On the fork of a magazine lift we need an upright part that the magazine's back rests against and that carries its clamp. Measure from the fork's top, with y backward from the magazine's back face and x from its middle. The magazine is 260 mm long, 76 mm deep and 150 mm high. The fork is flat behind y = 0, 160 mm wide, and can be drilled from below. The clamp's cylinder is 83 mm wide, 36 mm deep and 57 mm high; it hangs on the back from z = 75 mm, by M5 screws at x = ±15.5, z = 113 mm. It draws a jaw down on the magazine's middle with 118 N; without a magazine the jaw sinks to 148 mm. As the fork rises, the cylinder passes a fixed cover at y = 48.5 mm. An M8 x 1 sensor looks for the magazine at x = 0, z = 25 mm. Hoses need a hold at x = 96, z = 60 mm. Dry air, 80 a year.

A flat plate can be stop, clamp post and sensor holder in one. I mill it from 6061 and anodise it. It is 10 mm thick, because with the 36 mm cylinder behind it only 2.5 mm are left to the fixed cover.

At 135 mm high it backs the whole cylinder, which ends at 132 mm, and stays 13 mm under the lowest jaw. It is 220 mm wide, enough for the hose tie yet within the magazine's length. Two 4.5 mm holes take the tie, and a recess 20 mm wide and 2 mm deep in front keeps it off the magazine.

Two M5 threads, 14 mm deep, in the bottom edge take screws from under the fork. The clamp's reaction pulls up 38 mm in front of the plate and tips it over its back edge. The screws, 5 mm from that edge, hold 118 x 48 / 5 = 1,130 N between them, which two M5 screws carry easily. Cylinder and sensor have threads right through the plate.

CAD program (FreeCAD, mm):

```python
"""Locating plate."""

import FreeCAD as App
import Part
from FreeCAD import Vector

X, Y, Z = Vector(1, 0, 0), Vector(0, 1, 0), Vector(0, 0, 1)


def pair(half):
    """The two values that lie half to either side of 0."""
    return (-half, half)


PITCH = {3: 0.5, 4: 0.7, 5: 0.8, 6: 1, 8: 1.25, 10: 1.5, 12: 1.75, 16: 2}
TIE_HOLE = 4.5
MAGAZINE_H = 150
GUIDED_TOP = 73
GUIDED_HOLES = (15.5, 38)
GUIDED_STROKE = 20
LOCATING_T = 10
LOCATING_SCREW_X = 60
MAGAZINE_SENSOR_Z = 25
CLAMP_TRAVEL = 15
CLAMP_PAD_T = 3
CLAMP_CYLINDER_Z = MAGAZINE_H + CLAMP_PAD_T - GUIDED_TOP - GUIDED_STROKE + CLAMP_TRAVEL
FORK_TIE = (96, 60)
LOCATING_HALF = 110


def drill(d, depth, mouths, way):
    return [Part.makeCylinder(d / 2, depth, mouth, way) for mouth in mouths]


def tap(m, depth, mouths, way):
    """Threads right through."""
    return drill(m, depth, mouths, way)


def tap_blind(m, depth, mouths, way, spare=3):
    """Threads with the core hole drilled so many spare pitches deeper."""
    pitch = PITCH[m]
    core = drill(round(m - pitch + 0.01, 1), depth + spare * pitch, mouths, way)
    return core + drill(m, depth, mouths, way)


def tie_holes(at, across, depth, way):
    """Two holes for a cable tie, that far to either side of a point."""
    return drill(TIE_HOLE, depth, [at - across, at + across], way)


locator = Part.makeBox(2 * LOCATING_HALF, LOCATING_T, MAGAZINE_H - 15, Vector(-LOCATING_HALF, 0, 0))

fork_tie = Vector(FORK_TIE[0], 0, FORK_TIE[1])
holes = tie_holes(fork_tie, X * 7, LOCATING_T, Y)
holes += drill(20, 2, [fork_tie], Y)  # keeps the tie off the magazine
holes += tap_blind(5, 14, [Vector(x, LOCATING_T / 2, 0) for x in pair(LOCATING_SCREW_X)], Z)
holes += tap(5, LOCATING_T, [Vector(x, 0, CLAMP_CYLINDER_Z + GUIDED_HOLES[1]) for x in pair(GUIDED_HOLES[0])], Y)
holes += tap(8, LOCATING_T, [Vector(0, 0, MAGAZINE_SENSOR_Z)], Y)  # M8 x 1

for hole in holes:
    locator = locator.cut(hole)

result = locator.removeSplitter()
Part.show(result)
```
